At the mouth of a coolant filter, this ring carries a flat lid that is taken off whenever the element is changed.
- Welded to the end of a 316 stainless pipe, 273.05 mm outside with a 6.35 mm wall.
- The element passes through it; its widest part is 258 mm.
- The lid is 25 mm thick. It must seal again after each opening, without a torque wrench.
- Room: the next filter's axis is 390 mm to the side, and a 20 mm cable hangs midway between them.
- Length from pipe to lid: 40 mm.
- 10 bar coolant, tested at 15.
- Yearly need: 600.

A flat gasket would depend on even bolt load, so I use an O-ring and let the lid seat metal to metal. The ring is 266 × 5.33 mm and lies in a recess of 277 mm diameter, 4.2 mm deep. That squeezes it by 21% however hard the bolts are pulled. The recess is open to the bore, so it is a simple step to turn, and pressure pushes the ring against its outer wall.

Pressure on 277 mm gives 60 kN. Eight M12 threads on a 305 mm circle take 7.5 kN each, about 90 MPa in the bolt. They are tapped through a 24 mm thick plate, which holds the 20 mm left of a 45 mm bolt.

The plate is 340 mm across and stays 15 mm clear of the cable. Behind it a 16 mm hub repeats the pipe's diameter and wall, for a plain butt weld. The ring is turned from 316, with the sealing faces in one chucking.

The model, in CadQuery:

```python
"""Filter flange."""

import cadquery as cq

SHELL = 273.05
SHELL_WALL = 6.35
FLANGE = 40
FLANGE_HUB = 16
FLANGE_D = 340
LID_CIRCLE = 305
LID_GLAND = (277, 4.2)

outer, inner, gland, seat = SHELL / 2, SHELL / 2 - SHELL_WALL, LID_GLAND[0] / 2, FLANGE - LID_GLAND[1]

result = (
    cq.Workplane("XZ")
    .polyline([
        (inner, 0),
        (outer, 0),
        (outer, FLANGE_HUB),
        (FLANGE_D / 2, FLANGE_HUB),
        (FLANGE_D / 2, FLANGE),
        (gland, FLANGE),
        (gland, seat),
        (inner, seat),
    ])
    .close()
    .revolve(360, (0, 0, 0), (0, 1, 0))
    .faces(">Z")
    .workplane(origin=(0, 0, FLANGE))
    .polarArray(LID_CIRCLE / 2, 22.5, 360, 8)
    .hole(12)
)
```
